- Links a pivot pin to a cast urethane finger bone; they work in pairs, one each side of a knuckle.
- From the pivot's centre, z runs into the bone. The pin is 4.01 mm and must not turn in the arm.
- A 2.5 mm hardened pin ties each pair at z = 9.3, 2.9 mm off the centre line, and must sit tight.
- The bone begins 4.5 to 7.3 mm from the pivot, and the arm may reach to z = 16.
- A self-adhesive sliding disc of 9.8 mm sticks to the arm round the pivot.
- The knuckle leaves a radius of 5.4 mm for the arm to swing in, and the neighbouring faces leave as little as 0.95 mm beside the disc for its thickness.
- Push along the arm: up to 52 N, half of 91 N from the cord and 13 N from the return strip, which draw the links together.
- 440 a year.

Flat sheet does this job, and 440 a year in one simple outline suits laser cutting, with the two pin holes reamed after it. I choose stainless 304, 0.8 mm thick, which fits the 0.95 mm gap.

The eye end has a 5 mm radius: it backs the whole 9.8 mm disc and swings 0.4 mm clear of the knuckle. The eye is 4.00 mm, for a light press on the 4.01 mm pin. The hole for the tie pin is 2.48 mm, a 0.02 mm press.

Urethane doesn't hold well on smooth steel, so two 2.4 mm holes at z = 12.7 let it flow through and lock the arm. The arm ends at z = 15, 1.1 mm beyond them. Even across these holes, 52 / (5.2 × 0.8) is only 12.5 MPa, so stiffness and handling set the thickness, not strength.

The part in build123d (millimetres):

```python
"""Joint arm, drawn flat with the pivot's centre at the origin: the brief's z, into the bone, is +y here, and the thickness runs along z."""

import math
from build123d import *

PIVOT_D = 4
PRESS = 0.02
ARM_T = 0.8
ARM_R = 5
ARM_L = 15
ARM_KEYS, ARM_KEY_D = [(-2.3, 12.7), (2.3, 12.7)], 2.4  # urethane flows through these
GUIDE_Y, GUIDE_Z, GUIDE_D = 2.9, 9.3, 2.5  # from the nearer pivot


def across(axis, at):
    """The plane square to an axis; its sketches are in (y, z), (x, z) or (x, y)."""
    return {"x": Plane.YZ.offset(at), "y": Plane.XZ.offset(-at), "z": Plane.XY.offset(at)}[axis]


def prism(axis, sketch, span, mode=Mode.ADD):
    way = {"x": (1, 0, 0), "y": (0, 1, 0), "z": (0, 0, 1)}[axis]
    extrude(across(axis, min(span)) * sketch, abs(span[1] - span[0]), dir=way, mode=mode)


def outline(*corners):
    """A polygon; a third number rounds that corner."""
    with BuildSketch() as sketch:
        with BuildLine():
            Polyline(*[c[:2] for c in corners], close=True)
        make_face()
        for u, v, r in (c for c in corners if len(c) > 2):
            fillet(sketch.vertices().sort_by_distance((u, v, 0))[0], r)
    return sketch.sketch


def discs(spots, d):
    with BuildSketch() as sketch:
        with Locations(*spots):
            Circle(d / 2)
    return sketch.sketch


def bore(axis, spots, d, span, lead=0):
    """Holes from the first of span to the second, with a 45 degree lead-in or countersink at the first."""
    prism(axis, discs(spots, d), span, Mode.SUBTRACT)
    if lead:
        inward = math.copysign(lead, span[1] - span[0])
        for spot in spots:
            loft([across(axis, span[0]) * discs([spot], d + 2 * lead), across(axis, span[0] + inward) * discs([spot], d)], mode=Mode.SUBTRACT)


ORIGIN = [(0, 0)]


def arm_outline():
    with BuildSketch() as flat:
        add(outline((-ARM_R, 0), (ARM_R, 0), (ARM_R, ARM_L, 1.5), (-ARM_R, ARM_L, 1.5)))
        Circle(ARM_R)
    return flat.sketch


eye = PIVOT_D

with BuildPart() as arm:
    prism("z", arm_outline(), (0, ARM_T))
    bore("z", ORIGIN, eye, (0, ARM_T))
    bore("z", [(GUIDE_Y, GUIDE_Z)], GUIDE_D - PRESS, (0, ARM_T))
    bore("z", ARM_KEYS, ARM_KEY_D, (0, ARM_T))

result = arm.part
```
